Rain must not creep under the back wall of an electronics cover on a spraying drone. We need the seal between that wall and the frame.

The wall is 2.5 mm thick. Measured from the aircraft's middle, its centre line runs through (251, 0), (251, 72), (237, 133) and (214, 165), and is mirrored about y = 0. It stands 1.5 mm above a flat seat formed by a plastic rim and two metal beams. Between the beams the rim is 3 mm wide. The beams' upper edges are rounded to 2 mm, and a slot of about 0.6 mm parts them from the rim. Outboard of the beams, beyond y = 165, the rim begins only at x = 216; behind that, a gap of about 3 mm between beam and cover is open. On the same seat, in front of the wall, lies a metal plate whose edge runs from (245, 124) to (221.5, 160).

The cover comes off for service and goes back on the same seal. Four M3 screws through its sides hold it, none of them along this wall. Expect farm chemicals, sun and 0 to 50 °C. 4,000 a year.

A flat strip is enough, because the seat is level but for a groove along each edge of the beams and the open gap outboard of them. EPDM stands weather and water-based chemicals, and a steel-rule die cuts the whole bent outline from sheet in one stroke. Oil-based sprays swell EPDM, so they must be wiped off, and a swollen strip replaced.

The sheet is 2 mm thick. In the 1.5 mm gap it is squeezed by a quarter, which closes small steps where rim and beam meet. It doesn't close the groove there, which is about 2.6 mm wide and 2 mm deep at the beam's rounded edge: the strip gives only 0.5 mm, and rain would creep under it. Before the strip is laid, the groove must be filled flush with MS-polymer sealant wherever the strip crosses it. Outboard of each beam the last 3 mm of the strip hang over the open gap, and less than 1 mm of their width reaches the rim. There the sealant must be built up against the beam's side and the rim's end, level with the seat and as far as the strip reaches, and must set before the strip goes on.

The sheet must be soft closed-cell EPDM sponge. The wall presses on about 350 x 2.5 = 875 mm². Solid rubber of 60 Shore A takes more than 1 N/mm² to squeeze by a quarter, so about 1 kN, and would lift the wall between its screws. Soft sponge takes about 0.05 N/mm², or 45 N.

The strip measures 6 mm across in x. Along the middle that leaves more than 1 mm on each side of the 2.5 mm wall. At the outer bends the wall comes almost to the strip's front edge, so the strip must be laid true. About half a millimetre is left to the metal plate's edge where they run side by side. A wider strip would climb onto the plate.

It is one piece from skirt to skirt, with no joints to leak at the corners. It is glued to the seat, so it stays in place when the cover is lifted. Between the beams the glue has only the 3 mm rim to hold on, and the strip overhangs it by about 1.5 mm on each side.

The model, in FreeCAD:

```python
"""Cover gasket."""

import FreeCAD as App
import Part
from FreeCAD import Vector

COVER_BAY = ((249, 72), (235, 132), (212, 164))  # 2 mm behind the corners of the wall's centre line, on the +y side
GASKET_T, GASKET_W = 2, 6


def polygon(points):
    corners = [Vector(x, y, 0) for x, y in points]
    return Part.Face(Part.makePolygon(corners + corners[:1]))


def gasket_outline():
    """It lies under the whole of the cover's back wall: on the hub's rim, and across both beams to the skirt."""
    (back_x, back_y), (wing_x, wing_y), (tail_x, tail_y) = COVER_BAY
    half = [(back_x + 1.8, back_y), (wing_x + 1.2, wing_y), (tail_x + 2.2, tail_y + 1.5), (tail_x + 2.2, tail_y + 4)]
    line = [(x, -y) for x, y in reversed(half)] + half
    return [(x + GASKET_W / 2, y) for x, y in line] + [(x - GASKET_W / 2, y) for x, y in reversed(line)]


gasket = polygon(gasket_outline()).extrude(Vector(0, 0, GASKET_T))

result = gasket
Part.show(result)
```
